Inside a hydraulic motor, leakage oil should flow through the hollow output shaft and its bearings before it drains. A ring at the shaft's inner end has to block the short cut between shaft and end plate.

What it meets:
- a round seat in the fixed plate, 39.5 mm in diameter and 2.5 mm deep, with a 33 mm hole through its floor;
- the shaft's flat steel end, 3.5 mm above the seat's floor, a ring from 33.6 to 39 mm in diameter, turning at up to 240 rpm in both directions;
- a splined head of 32 mm diameter, which passes through the middle at assembly.

It runs in mineral oil from -20 to 80 °C, with only a small pressure difference across it. It should keep touching as it wears. 10,000 are needed each year.

The ring has to stay pressed against a turning face for years, so it must be elastic and hard-wearing at once. Polyurethane rubber suits that and the oil, and it is moulded in one shot with a simple two-part tool.

The foot fills the seat: 39.5 mm outside, 2.5 mm high. Its 33.5 mm bore stays clear of the splined head. Above the seat the section narrows from both sides to a lip 1 mm wide, between 35.5 and 37.5 mm in diameter. That lies well inside the shaft's end face, and the sloping sides also free it from the mould.

Free height is 4.2 mm in a space of 3.5 mm, so the shaft squeezes the ring by 0.7 mm. This is its reserve for wear. At 240 rpm the lip rubs at π × 36.5 mm × 4 a second, about 0.46 m/s, in oil.

CAD program (FreeCAD, mm):

```python
"""Face seal."""

import FreeCAD as App
import Part
from FreeCAD import Vector

SHAFT_GAP = 1
FACE_SEAL_D = 39.5
FACE_SEAL_BORE = 33.5
FACE_SEAL_SEAT = 2.5
FACE_SEAL_PRESS = 0.7


def turned(*points):
    """A solid of revolution from (diameter, z) corners."""
    corners = [Vector(d / 2, 0, z) for d, z in points]
    profile = Part.Face(Part.makePolygon(corners + corners[:1]))
    return profile.revolve(Vector(0, 0, 0), Vector(0, 0, 1), 360)


top = FACE_SEAL_SEAT + SHAFT_GAP + FACE_SEAL_PRESS

result = turned((FACE_SEAL_BORE, 0), (FACE_SEAL_D, 0), (FACE_SEAL_D, FACE_SEAL_SEAT), (FACE_SEAL_D - 2, top), (FACE_SEAL_BORE + 2, top), (FACE_SEAL_BORE, FACE_SEAL_SEAT))
Part.show(result)
```
